A pipetting workstation's press carriage rides on this wall, which stands between two side frames 196 mm apart. In mm, x from the centreline, z up from the base.
- Frames: M6 screws at z 135, 225, 315, 405 enter 13 deep.
- Front: two parallel profile rails, 15 wide, z 145 to 415, centred at x ±38; M3 screws every 40 from z 160 enter 6.5 deep. They set the nozzles level.
- Four guide blocks, in pairs 75 apart, take a couple of 97 N m: 97,000 / 150 = 650 N each.
- A stop on the carriage, its head 16 across, reaches 8.5 behind the rails' seat at x 0. Its centre must halt at z 275 and 390.
- Rear: supply plate, M4 screws at x ±55, z 150 and 228, with M3 heads projecting 3 forward at x 0 between them; circuit board, M3 studs at x ±60, z 310 and 400.
- 200 a year.

What matters most here is that the two rails end up straight and parallel, because the nozzles follow them. Each rail therefore lies in a groove 17 mm wide and 1.5 deep, milled in the same plate, and is pushed against the groove's inner wall before its screws are tightened. The 2 mm left on the outside gives room to do that.

The plate is 196 x 310 x 15 mm, aluminium 6061-T6, anodised. Its thickness leaves 4.5 mm on each side of the M6 threads in its ends. Under the rails 13.5 mm remain, enough for blind M3 threads.

A slot 18 wide and 131 long takes the carriage's stop. With a 16 mm head, that allows 131 - 16 = 115 mm of travel, and the slot's ends halt it at both required heights without any added part.

Two 7.8 mm holes swallow the heads of the supply's screws, so its plate lies flat on the rear face.

CAD program (FreeCAD, mm):

```python
"""Upright.

The heights below count from the bench, 35 under the brief's z = 0.
The solid's own origin is at its lower edge, the brief's z = 115, with the front face at y = 0.
"""

import FreeCAD as App
import Part
from FreeCAD import Vector

RIGHT, LEFT, AFT, FORE = Vector(1, 0, 0), Vector(-1, 0, 0), Vector(0, 1, 0), Vector(0, -1, 0)
PITCH = {3: 0.5, 4: 0.7, 5: 0.8, 6: 1, 8: 1.25}
COUNTERBORE = {3: 6.5, 4: 7.8, 5: 9.5, 6: 11}
FRONT_X = 98
PLATE = 12
UPRIGHT_T = 15
UPRIGHT_Z = 150
UPRIGHT_TOP = 460
LIP = 1.5  # the rails are pushed against milled edges of this height, which keep the nozzles level
SADDLE_Y = 58
LIFT_STOP_Z = 420
LIFT_DOWN = 110
LIFT_UP = 5
LIFT_RAIL_X = 38
LIFT_RAIL_Z = 315
BOARD = (130, 100, 1.6)
BOARD_Z = 390
BOARD_HOLES = (120, 90)
STANDOFF = 10
INLET_T = 1.9


class Guide:
    """A miniature profile rail and its block."""
    def __init__(self, rail_w, height):
        self.rail_w = rail_w
        self.height = height


class Shoulder:
    """A socket shoulder screw, ISO 7379."""
    def __init__(self, head):
        self.head = head


class Bolts:
    """Like screws of one joint: their heads bear at the seats and point along way; the thread begins after the grip."""
    def __init__(self, m, length, grip, way, seats):
        self.m = m
        self.length = length
        self.grip = grip
        self.way = way
        self.seats = seats


def corners(a, b, u=0, v=0):
    return [(u + i * a / 2, v + j * b / 2) for i in (-1, 1) for j in (-1, 1)]


def row(count, step, middle=0):
    return [middle + step * (k - (count - 1) / 2) for k in range(count)]


def both(x):
    return -x, x


MGN15H = Guide(rail_w=15, height=16)
LIFT_STOP = Shoulder(head=16)
LIFT_HOLES = row(7, 40)
LIFT_RAIL_Y = SADDLE_Y + PLATE + MGN15H.height
UPRIGHT_Y = LIFT_RAIL_Y - LIP
BAY_Y, FRAME_X = UPRIGHT_Y + UPRIGHT_T, FRONT_X + PLATE
SUPPLY_Y, SUPPLY_HOLES = BAY_Y + INLET_T, (UPRIGHT_Z + 35, UPRIGHT_Z + 113)
BOLTS = {  # the upright's and the rails' screws are set with thread lock
    "Upright screw L": Bolts(6, 25, PLATE, LEFT, [(-FRAME_X, UPRIGHT_Y + UPRIGHT_T / 2, z) for z in row(4, 90, 305)]),
    "Upright screw R": Bolts(6, 25, PLATE, RIGHT, [(FRAME_X, UPRIGHT_Y + UPRIGHT_T / 2, z) for z in row(4, 90, 305)]),
    "Lift rail screw": Bolts(3, 12, 5.5, FORE, [(x, LIFT_RAIL_Y - 5.5, LIFT_RAIL_Z + z) for x in both(LIFT_RAIL_X) for z in LIFT_HOLES]),
    "Supply screw": Bolts(3, 5, INLET_T, FORE, [(0, BAY_Y, z) for z in SUPPLY_HOLES]),
    "Supply plate screw": Bolts(4, 8, INLET_T, AFT, [(x, SUPPLY_Y, z) for x in both(55) for z in SUPPLY_HOLES]),
    "Board screw": Bolts(3, 8, BOARD[2], AFT, [(x, BAY_Y + STANDOFF + BOARD[2], z) for x, z in corners(*BOARD_HOLES, 0, BOARD_Z)]),
}
UPRIGHT_AT = Vector(0, UPRIGHT_Y, UPRIGHT_Z)


def block(x, y, z):
    return Part.makeBox(x[1] - x[0], y[1] - y[0], z[1] - z[0], Vector(x[0], y[0], z[0]))


def slot(length, width, z, depth):
    """An upright slot about x = 0, from y = 0 to depth."""
    r = width / 2
    low, high = z - length / 2 + r, z + length / 2 - r
    wire = Part.Wire([
        Part.LineSegment(Vector(r, 0, low), Vector(r, 0, high)).toShape(),
        Part.Arc(Vector(r, 0, high), Vector(0, 0, high + r), Vector(-r, 0, high)).toShape(),
        Part.LineSegment(Vector(-r, 0, high), Vector(-r, 0, low)).toShape(),
        Part.Arc(Vector(-r, 0, low), Vector(0, 0, low - r), Vector(r, 0, low)).toShape(),
    ])
    return Part.Face(wire).extrude(Vector(0, depth, 0))


def drill(spots, way, d, depth):
    """Holes that open toward way."""
    return [Part.makeCylinder(d / 2, depth, spot, way * -1) for spot in spots]


def tap(spots, way, m, depth):
    return drill(spots, way, m, depth) + drill(spots, way, m - PITCH[m], depth + 3 * PITCH[m])


def seats(name, at, deeper=0):
    return [Vector(*seat) - at - BOLTS[name].way * deeper for seat in BOLTS[name].seats]


def tapped_holes(at, *names):
    holes = []
    for name in names:
        bolts = BOLTS[name]
        holes += tap(seats(name, at, bolts.grip), bolts.way, bolts.m, bolts.length - bolts.grip + 2 * PITCH[bolts.m])
    return holes


height = UPRIGHT_TOP - UPRIGHT_Z
upright = block(both(FRONT_X), (0, UPRIGHT_T), (0, height))
cuts = [slot(LIFT_UP + LIFT_DOWN + LIFT_STOP.head, LIFT_STOP.head + 2,
             LIFT_STOP_Z + (LIFT_UP - LIFT_DOWN) / 2 - UPRIGHT_Z, UPRIGHT_T)]  # its ends stop the lift
for x in both(LIFT_RAIL_X + 1):  # the rails lie against the inner walls
    cuts.append(block(row(2, MGN15H.rail_w + 2, x), (0, LIP), (0, height)))
cuts += tapped_holes(UPRIGHT_AT, "Upright screw L", "Upright screw R", "Lift rail screw", "Supply plate screw")
cuts += tap(seats("Board screw", UPRIGHT_AT, STANDOFF + BOARD[2]), AFT, 3, 7)
cuts += drill(seats("Supply screw", UPRIGHT_AT), AFT, COUNTERBORE[4], UPRIGHT_T)  # room for the heads

result = upright.cut(cuts).removeSplitter()
Part.show(result)
```
